To shield the delicate wires of a drone's 5.8 GHz aerial, a cover has to close the cup in which they stand, without blocking the signal. The cup ends in a flat shoulder 16.6 mm across with a lip 14.4 mm in diameter and 1 mm high, and the wires rise 3 mm above that shoulder, spread less than 12 mm across. The cover is the outermost point of the craft and hits the ground in many crashes; each of the 2,000 craft built in a year has one.

A thin ABS shell lets the signal through and can be cemented to the cup. It is moulded with a wall of about 1 mm, which fills reliably and adds little weight at the aerial's tip.

The rim is 16.6 mm outside, flush with the cup's shoulder, and 14.6 mm inside. That leaves 0.1 mm of cement all round the lip. The first millimetre of the wall is straight, to match the lip's height; above it the shell curves in to a closed crown.

At 6.4 mm high outside and 5.4 mm inside, the crown clears the 3 mm wires by 2.4 mm, so a dent doesn't reach them at once. The rounded form has no corner to take a blow on a point.

The shell has no undercut: the mould parts at the rim, one core forms the whole inside, and the gate sits at the rim's edge.

The model, in OpenSCAD:

```openscad
// Aerial dome.

$fn = 96;

CAP_D = 16.6;
CAP_WALL = 1;
LIP_H = 1;
DOME_H = 6.4;

CURVE_STEPS = 48;
eps = 0.01;

function bezier(a, b, c, d) = [
    for (i = [0 : CURVE_STEPS])
        let (t = i / CURVE_STEPS, u = 1 - t)
        u * u * u * a + 3 * u * u * t * b + 3 * u * t * t * c + t * t * t * d
];

// The solid that lies so far under the dome's outside.
module dome_form(wall, below = 0) {
    r = CAP_D / 2 - wall;
    h = DOME_H - wall;
    rotate_extrude()
        polygon(concat(
            [[0, -below], [r, -below]],
            bezier([r, LIP_H], [r - 0.15, 0.75 * h], [0.55 * r, h], [0, h])
        ));
}

difference() {
    dome_form(0);
    dome_form(CAP_WALL, below = eps);
}
```
